In a robot's vacuum gripper, this part joins a small suction cup to the tool plate and the air tube. Datum: the flat face against the cup, z = 0.

- Plate: 2 to 6 mm thick, 16.5 mm hole. Two M16x1.5 nuts, 5.5 mm high, clamp it; on a 3 mm plate the height must adjust by 5 mm. A spanner must hold the part meanwhile.
- Cup screw: hollow, M4x0.7, threaded from z = 3.4 to 8. Its 4.9 mm shoulder ends at z = 1.15 in a 90 degree cone, which must seat.
- Port, in depths from the top: flange 11.1 mm wide, to 0.8; pressed barrel 10.515 to 10.533 mm, to 4.65; ring 10.3 mm wide, resting at 7.8; seal for a 9.3 mm bore, resting at 10.9; 6 mm tube, stopping at 12.2.
- Tube tug: 80 N.
- Length: 38 mm at most.
- 0 to 60 °C; 40,000 a year.

The part is nearly all thread and stepped bore, so it is turned from brass hexagon bar in two set-ups and nickel plated.

The foot is 16 mm across flats, equal to the thread, so no larger bar is needed. Its corners reach 18.3 mm and cannot pass the 16.5 mm hole.

At 32.5 mm long, the part has about 22.5 mm of full thread. Two nuts and a 3 mm plate take 14 mm and leave 8.5 mm for setting. A relief of 14 mm diameter over the foot lets the threading tool run out.

The port steps down through 11.3, 10.5, 9.3 and 6.2 mm, each floor carrying one piece. Short lead-ins guide the seal and the pressed barrel. The pocket's limits are 10.482 to 10.500 mm, measured after plating, which gives the barrel 10.515 - 10.500 = 0.015 mm of interference at least and 10.533 - 10.482 = 0.051 mm at most. The solid shows only the 10.5 mm, so the limits must go to the shop with it: at 10.533 mm or more even the largest barrel would sit loose and come out with a tug on the tube. About 1.8 mm of wall stays between the 10.5 mm pocket and the thread's root.

Below, a 5 mm counterbore, 1.1 mm deep, leads to the 90 degree seat. The 3.3 mm tapping drill runs right through as the air passage, and its shoulder stops the tube.

The part in build123d (millimetres):

```python
"""Body M16."""

from math import cos, radians, tan
from types import SimpleNamespace as Sizes
from build123d import *

HEX_CHAMFER = 30                        # degrees off the face
HEX_FACE_IN = 0.05                      # the chamfer starts this far inside the flats
HEX_BLUNT = 0.08                        # turned off each corner
SEAT_D, SEAT_DEPTH = 11.3, 0.8          # takes the collar's flange
MOUTH_CHAMFER = 0.2
POCKET_D, POCKET_DEPTH = 10.5, 7.8      # 10.482 to 10.500 wide once plated; its floor carries the back ring
GLAND_D, GLAND_DEPTH = 9.3, 10.9        # takes the seal, with 0.6 over it for the back ring's gate vestige
POCKET_LEAD = 0.12                      # radial lead-in for the seal and the collar
SOCKET_D, SOCKET_DEPTH = 6.2, 12.2      # its floor stops the tube
LEAD_IN = 0.3
M4 = Sizes(d=4, pitch=0.7, length=8, relief_d=3, seat_d=5, grip=4, head_d=7, head_h=1.5, edge_r=0.4,
           key=2, key_depth=3, bore=2.05, tapped=9.5)
PILOT_DEPTH = 1.1
M16 = Sizes(d=16, pitch=1.5, length=32.5, foot_af=16, foot_h=5.2, top_d=12.8, top_h=1.4, top_r=2.5, nut_af=19, nut_h=5.5,
            relief_d=14, relief_w=2.3, flange_r=1, neck_d=None, collar_h=1, button_d=10.8, rim_h=1.8, crown_h=0.3, screw=M4,
            stem_d=7.8)


def hex_outline(af, height):
    """The turned envelope of a hexagon that is chamfered on both faces."""
    face, corner = af / 2 - HEX_FACE_IN, af / 2 / cos(radians(30)) - HEX_BLUNT
    drop = (corner - face) * tan(radians(HEX_CHAMFER))
    return [(face, 0), (corner, drop), (corner, height - drop), (face, height)]


def port_outline():
    """The stepped bore, from the mouth to the start of the tube socket."""
    seat, pocket, gland, socket = SEAT_D / 2, POCKET_D / 2, GLAND_D / 2, SOCKET_D / 2
    return [(seat + MOUTH_CHAMFER, 0), (seat, -MOUTH_CHAMFER), (seat, -SEAT_DEPTH),
            (pocket + POCKET_LEAD, -SEAT_DEPTH), (pocket, -SEAT_DEPTH - LEAD_IN), (pocket, -POCKET_DEPTH),
            (gland + POCKET_LEAD, -POCKET_DEPTH), (gland, -POCKET_DEPTH - LEAD_IN), (gland, -GLAND_DEPTH),
            (socket + LEAD_IN, -GLAND_DEPTH), (socket, -GLAND_DEPTH - LEAD_IN)]


def corners_at(sketch, *points):
    return [sketch.vertices().sort_by_distance((*point, 0))[0] for point in points]


h = M16

r, relief, screw = h.d / 2, h.relief_d / 2, h.screw
thread_z = h.foot_h + h.relief_w
with BuildPart() as body:
    # foot hexagon
    with BuildSketch():
        RegularPolygon(h.foot_af / 2, 6, major_radius=False)
    extrude(amount=h.foot_h)
    with BuildSketch(Plane.XZ):
        Polygon((0, 0), *hex_outline(h.foot_af, h.foot_h), (0, h.foot_h), align=None)
    revolve(axis=Axis.Z, mode=Mode.INTERSECT)
    # threaded barrel, with its relief and its rounded nose
    with BuildSketch(Plane.XZ) as barrel:
        Polygon((0, h.foot_h), (relief, h.foot_h), (relief, thread_z - (r - relief)), (r, thread_z),
                (r, h.length - h.top_h), (h.top_d / 2, h.length), (0, h.length), align=None)
        fillet(corners_at(barrel, (r, h.length - h.top_h)), h.top_r)
    revolve(axis=Axis.Z)
    # tube port
    with BuildSketch(Plane.XZ):
        with Locations((0, h.length)):
            Polygon((0, 0), *port_outline(), (SOCKET_D / 2, -SOCKET_DEPTH), (0, -SOCKET_DEPTH), align=None)
    revolve(axis=Axis.Z, mode=Mode.SUBTRACT)
    # air passage, tapped for the cup screw; the counterbore and seat for its shoulder
    with Locations(-Plane.XY):
        Hole((screw.d - screw.pitch) / 2)
        CounterSinkHole(screw.seat_d / 2, screw.seat_d / 2 + LEAD_IN, PILOT_DEPTH, 90)
    with Locations(-Plane.XY.offset(PILOT_DEPTH)):
        CounterSinkHole(screw.d / 2, screw.seat_d / 2, screw.tapped - PILOT_DEPTH, 90)

result = body.part
```
